Pistons in an 8-channel pipette hang by their heads on a moving bar, and any end play there becomes a volume error; this part presses down a group of four heads, each 2 mm across and 0.8 mm high with a 1.4 mm flat on top, at 4.5 and 13.5 mm either side of the group's middle. From the heads' seat, the bar offers pads 0.55 mm high: a strip from 5 to 6.3 mm behind the row, and two 4 mm wide pads at ±9 mm with 1.4 mm pilot holes 2 mm behind the row. Each head must be held against an estimated seal drag of 0.7 N, and the part comes off with hand tools whenever the pistons are cleaned. It has 15 mm to either side of the group's middle, 6.7 mm behind the row and 2.7 mm above the seat, screw heads included; 12,000 are needed a year.

Each head needs its own spring, because four heads never stand equally high under one rigid plate. So the clip is a comb: a 1.5 mm spine on the rear strip, four fingers 2 mm wide, and two tabs with 2 mm holes for the screws.

It stays flat. The heads stand 0.8 - 0.55 = 0.25 mm above the pads, so screwing the clip down bends the fingers by that amount, and no forming step has to hold a height.

With 0.3 mm strip and 4.3 mm from spine to head, a finger with a fixed root would press with 3 × 193,000 × 0.0045 × 0.25 / 4.3³ = 8 N, at about 1,170 MPa. The spine twists and lowers both, but the force stays well above 0.7 N. Such a stress asks for hard-rolled 301 spring steel, and the fingers' set is to be tested. Corners are rounded by 0.4 mm, which eases the stress at the finger roots.

A flat outline with two holes is stamped in one stroke.

CAD program (OpenSCAD, mm):

```openscad
// Piston clip, flat as stamped. x = 0 is the group's middle, y = 0 the row of heads, with +y to the rear.
// z = 0 is the underside, which lies on the pads, 0.55 above the heads' seat.

$fn = 96;

PITCH = 9;
BAR_REAR = 6.5;
CLIP_T = 0.3;
CLIP_SPINE = 1.5;
CLIP_SCREW = 2;

FINGER_W = 2;
FINGER_END = -1;
TAB_W = 4.4;
SCREW_R = 1;
CORNER_R = 0.4;

// A tooth centred on x, from its end to the rear of the spine.
module tooth(x, w, end) {
    translate([x - w / 2, end])
        square([w, BAR_REAR - end]);
}

// A spine with four fingers and two screw tabs between them.
module clip_outline() {
    spine_l = 3 * PITCH + FINGER_W;
    translate([-spine_l / 2, BAR_REAR - CLIP_SPINE])
        square([spine_l, CLIP_SPINE]);
    for (k = [-1.5, -0.5, 0.5, 1.5])
        tooth(PITCH * k, FINGER_W, FINGER_END);
    for (k = [-1, 1])
        tooth(PITCH * k, TAB_W, CLIP_SCREW - TAB_W / 2);
}

// Rounds the outer corners, then the inner ones.
module rounded(r) {
    offset(r = -r) offset(delta = r)
        offset(r = r) offset(delta = -r)
            children();
}

linear_extrude(height = CLIP_T)
    difference() {
        rounded(CORNER_R) clip_outline();
        for (x = [-PITCH, PITCH])
            translate([x, CLIP_SCREW])
                circle(r = SCREW_R);
    }
```
